An air actuator turns a row of magnets through this first gear. It passes torque sideways to the next gear and down to its own magnet.

Datum: gear axis at the lower face of the teeth, z up, rear = +y, actuator at OFF.

- Next gear: axis at y = -25, module 1, 25 teeth, 20°, 5 wide, a tooth pointing to the rear.
- Actuator shaft: 7.98 diameter, ending at z = 6.5. One flat, 3 from the axis, runs up 12 from the end and faces 5° anticlockwise of the rear, seen from above.
- Bushes: bore 6, z = -4 to 0; bore 12, z = 5.25 to 12.25.
- Magnet's coupling disc: z = -8.55 to -5.05, with a through slot 9 x 3.1 along x, centred at y = 0.5. A magnet lies directly under it.

Peak torque is 3.6 N m; a stroke of 190° takes 0.2 s. Room: 27.6 diameter around the teeth, and up to z = 20. Yearly need: 400.

Teeth, two journals, a socket and a tang have to keep their angles to each other, so they are one piece. It is turned and hobbed from 16MnCr5, case-hardened, and ground on the journals.

If everything beyond the mesh jams, a tooth takes 3.6/0.0125 = 288 N. Over a face of 5 that gives 288/(5 x 1 x 0.34) = 169 MPa at the root. The odd tooth count puts a gap opposite the rear tooth, so the next gear meshes while standing the same way.

A boss 9 high runs in the 12 mm bush. Its D-shaped socket is 8.5 deep: the shaft enters 7.5 and ends 1 above the floor. The socket's flat is cut at the shaft's 5°, with reliefs of 3.2 at both ends for the cutter. Below the chamfered mouth, the thinnest wall is about 1.2.

Below, a tang 3 wide and 3.5 long, 0.5 off centre, enters the slot by 3.0 and ends 0.5 above the magnet at OFF.

CAD program (FreeCAD, mm):

```python
"""Drive gear, drawn with the rear on +x: turn it 90° anticlockwise, seen from above, to bring the rear to +y."""

import math
import FreeCAD as App
import Part
from FreeCAD import Vector

LEAD = 0.3  # lead-in chamfer of bores and shaft ends
RUN = 0.03  # play of a journal or pilot, taken off the shaft
OVERRUN = 10  # the stroke starts at magnetic OFF and ends so many degrees past dead centre at ON; the train's play takes 5 at most
MODULE, TEETH, PRESSURE_ANGLE, BACKLASH, GEAR_W = 1, 25, 20, 0.06, 5
GEAR_BUSH, BOSS_BUSH = (6, 8, 4, 12), (12, 14, 7, 20)
UPPER_JOURNAL_L, LOWER_JOURNAL_L, RELIEF_W, RELIEF_DEPTH = 4.25, 4.55, 1, 0.15
GEAR_TANG_W = 3
GEAR_TANG_L = 3.5
TANG_OFFSET = 0.5  # so the gear enters the magnet's coupling disc one way only
DRIVE_BOSS_L, SOCKET_DEPTH, SOCKET_FLAT_W, SOCKET_PLAY, SOCKET_ROOT_R = 9, 8.5, 5.4, 0.1, 0.5  # D-shaped socket for the actuator's shaft
SOCKET_RELIEF_D = 3.2  # at both ends of the socket's flat, for the cutter
SHAFT_D = 8
SHAFT_UNDER = 0.02
FLAT_DEPTH = 1
FLAT_ANGLE = OVERRUN / 2  # the actuator's stops put the flat so far beyond the front-to-rear line at each end of the stroke
FLAT_Y = SHAFT_D / 2 - FLAT_DEPTH


def polar(radius, angle):
    return Vector(radius * math.cos(math.radians(angle)), radius * math.sin(math.radians(angle)), 0)


def radius_arc(start, end, radius):
    """Short arc that bulges to the left of its chord, or to the right if the radius is negative."""
    chord = end - start
    sagitta = abs(radius) - math.sqrt(radius**2 - (chord.Length / 2) ** 2)
    left = Vector(-chord.y, chord.x, 0).normalize()
    middle = (start + end) * 0.5 + left * math.copysign(sagitta, radius)
    return Part.Arc(start, middle, end).toShape()


def gear_outline():
    """Involute teeth, the first on +x."""
    pitch_r = MODULE * TEETH / 2
    base_r, tip_r, root_r = pitch_r * math.cos(math.radians(PRESSURE_ANGLE)), pitch_r + MODULE, pitch_r - 1.25 * MODULE

    def involute(r):
        pressure = math.acos(base_r / r)
        return math.tan(pressure) - pressure

    def flank(r, centre, side):
        half = (math.pi * MODULE / 2 - BACKLASH) / (2 * pitch_r) + involute(pitch_r) - involute(max(r, base_r))
        return polar(r, centre + side * math.degrees(half))

    radii = [base_r + (tip_r - base_r) * (k / 4) ** 1.5 for k in range(5)]
    step, root_half = 360 / TEETH, 2

    def tooth_side(centre, side):
        """Edges from the tip to the root."""
        curve = Part.BSplineCurve()
        curve.interpolate([flank(r, centre, side) for r in radii])
        foot = polar(root_r, centre + side * (step / 2 - root_half))
        return [curve.toShape(), radius_arc(flank(base_r, centre, side), foot, 0.8 * MODULE * side)]

    edges = []
    for centre in [k * step for k in range(TEETH)]:
        edges += reversed(tooth_side(centre, -1))
        edges.append(radius_arc(flank(tip_r, centre, -1), flank(tip_r, centre, 1), -tip_r))
        edges += tooth_side(centre, 1)
        edges.append(radius_arc(polar(root_r, centre + step / 2 - root_half), polar(root_r, centre + step / 2 + root_half), -root_r))
    return Part.Face(Part.Wire(edges))


def journal(d, length):
    """Half section of a journal that starts at z = 0 with a grinding relief."""
    r = (d - RUN) / 2
    return [(0, 0), (r - RELIEF_DEPTH, 0), (r - RELIEF_DEPTH, RELIEF_W), (r, RELIEF_W), (r, length - LEAD), (r - LEAD, length), (0, length)]


def revolved(points):
    """Solid of revolution about Z from a half section in the XZ plane."""
    profile = Part.makePolygon(points + points[:1])
    return Part.Face(profile).revolve(Vector(0, 0, 0), Vector(0, 0, 1), 360)


def socket_outline(turn=0):
    """The bore for either end of the actuator's shaft; its flat lies on +y, before the turn."""
    flat = FLAT_Y + SOCKET_PLAY / 2
    bore_r = (SHAFT_D - SHAFT_UNDER + SOCKET_PLAY) / 2
    relief_r = SOCKET_RELIEF_D / 2
    x, y = SOCKET_FLAT_W / 2, flat - relief_r  # centre of the relief

    # the fillet between bore and relief has the relief's radius and touches both from outside
    distance, reach = math.hypot(x, y), bore_r + relief_r
    spread = math.acos((distance**2 + reach**2 - SOCKET_RELIEF_D**2) / (2 * distance * reach))
    angle = math.degrees(math.atan2(y, x) - spread)
    on_bore = polar(bore_r, angle)
    on_relief = (polar(reach, angle) + Vector(x, y, 0)) * 0.5

    def relief(side):
        """Edges from the bore to the flat."""
        start = Vector(side * on_bore.x, on_bore.y, 0)
        end = Vector(side * on_relief.x, on_relief.y, 0)
        return [
            radius_arc(start, end, side * relief_r),
            Part.Arc(end, Vector(side * (x + relief_r), y, 0), Vector(side * x, flat, 0)).toShape(),
        ]

    edges = [Part.LineSegment(Vector(-x, flat, 0), Vector(x, flat, 0)).toShape()]
    edges += reversed(relief(1))
    edges.append(Part.Arc(on_bore, Vector(0, -bore_r, 0), Vector(-on_bore.x, on_bore.y, 0)).toShape())
    edges += relief(-1)
    return Part.Face(Part.Wire(edges)).rotated(Vector(0, 0, 0), Vector(0, 0, 1), turn)


def drive_socket():
    """The flat is timed so that the discs stand exactly at OFF with the actuator on its OFF stop."""
    return socket_outline(FLAT_ANGLE - 90)


driving = True

bore, length = (BOSS_BUSH[0], DRIVE_BOSS_L) if driving else (GEAR_BUSH[0], UPPER_JOURNAL_L)
gear = gear_outline().extrude(Vector(0, 0, GEAR_W))
upper = revolved([Vector(r, 0, GEAR_W + z) for r, z in journal(bore, length)])
lower = revolved([Vector(r, 0, -z) for r, z in journal(GEAR_BUSH[0], LOWER_JOURNAL_L + GEAR_TANG_L)])
gear = gear.multiFuse([upper, lower]).removeSplitter()
for side in (-1, 1):  # tang for the coupling disc
    corner = Vector(TANG_OFFSET + (side - 0.5) * GEAR_TANG_W, -GEAR_TANG_W, -LOWER_JOURNAL_L - GEAR_TANG_L)
    gear = gear.cut(Part.makeBox(GEAR_TANG_W, 2 * GEAR_TANG_W, GEAR_TANG_L, corner))
if driving:
    top_z = GEAR_W + length
    floor_z = top_z - SOCKET_DEPTH
    gear = gear.cut(drive_socket().translated(Vector(0, 0, floor_z)).extrude(Vector(0, 0, SOCKET_DEPTH)))
    root = [e for e in gear.Edges if all(abs(v.Z - floor_z) < 1e-4 for v in e.Vertexes)]
    gear = gear.makeFillet(SOCKET_ROOT_R, root)
    top = max(gear.Faces, key=lambda f: f.CenterOfMass.z)
    mouth = [e for e in top.Edges if all(math.hypot(v.X, v.Y) < bore / 2 - 2 * LEAD for v in e.Vertexes)]
    gear = gear.makeChamfer(LEAD, mouth)

result = gear
Part.show(result)
```
